One small clamp half is wanted for two places on a drone, 1,000 a year in all. Four of them hold the tank down on its rails, and one holds a plug bracket on a leg. Rail and leg are both 18 mm tubes; take the tube's axis as datum.

The opposite half ends 0.5 mm short of the axis. Its screws lie 20 mm to each side of the tube: M4 at the tank, 3.9 mm tapping screws at the bracket. All of them are driven from your side. The opposite half is 14 mm wide.

The tank's weight rests on the other half. Yours bears the rebound after a hard landing, about 110 N. At the rails, the tank's flank begins 28 mm to one side of the axis. Mud and spray get there.

One shape can serve both places, because the tube and the screw spacing are the same. Both holes are plain 4.5 mm clearance holes, which pass the M4 and the tapping screw alike.

The piece is milled from 6061-T6 and anodised. It is 50 mm long, which leaves 2.75 mm of metal outside each hole and 3 mm to the tank's flank. It is 14 mm wide, like its partner.

The half bore has the tube's 18 mm. The inner face stops 0.5 mm short of the axis, so 1 mm stays open between the halves and the screws pull on the tube.

The back lies 11.5 mm from the axis, with 2.5 mm over the tube. As a bridge between screws 40 mm apart, it sees 110 N x 40 mm / 4 over 14.6 mm³, or 75 MPa. The outer edges are rounded at 1 mm.

The part in CadQuery (millimetres):

```python
"""Clamp cap."""

import cadquery as cq

CLEAR = {3: 3.4, 4: 4.5, 5: 5.5, 6: 6.6}
SPLIT = 1
LEG_D = 18
CLAMP_BOLT = 20
CLAMP_L = 50
CLAMP_W = 14
CLAMP_H = 11.5

leg = cq.Workplane("XZ").circle(LEG_D / 2).extrude(CLAMP_W / 2, both=True)

half = (
    cq.Workplane("XY", origin=(0, 0, SPLIT / 2))
    .box(CLAMP_L, CLAMP_W, CLAMP_H - SPLIT / 2, centered=(True, True, False))
    .edges("|Y and >Z")
    .fillet(1)
    .cut(leg)
    .faces(">Z")
    .workplane(origin=(0, 0, 0))
    .pushPoints([(-CLAMP_BOLT, 0), (CLAMP_BOLT, 0)])
    .hole(CLEAR[4])
)

result = half
```
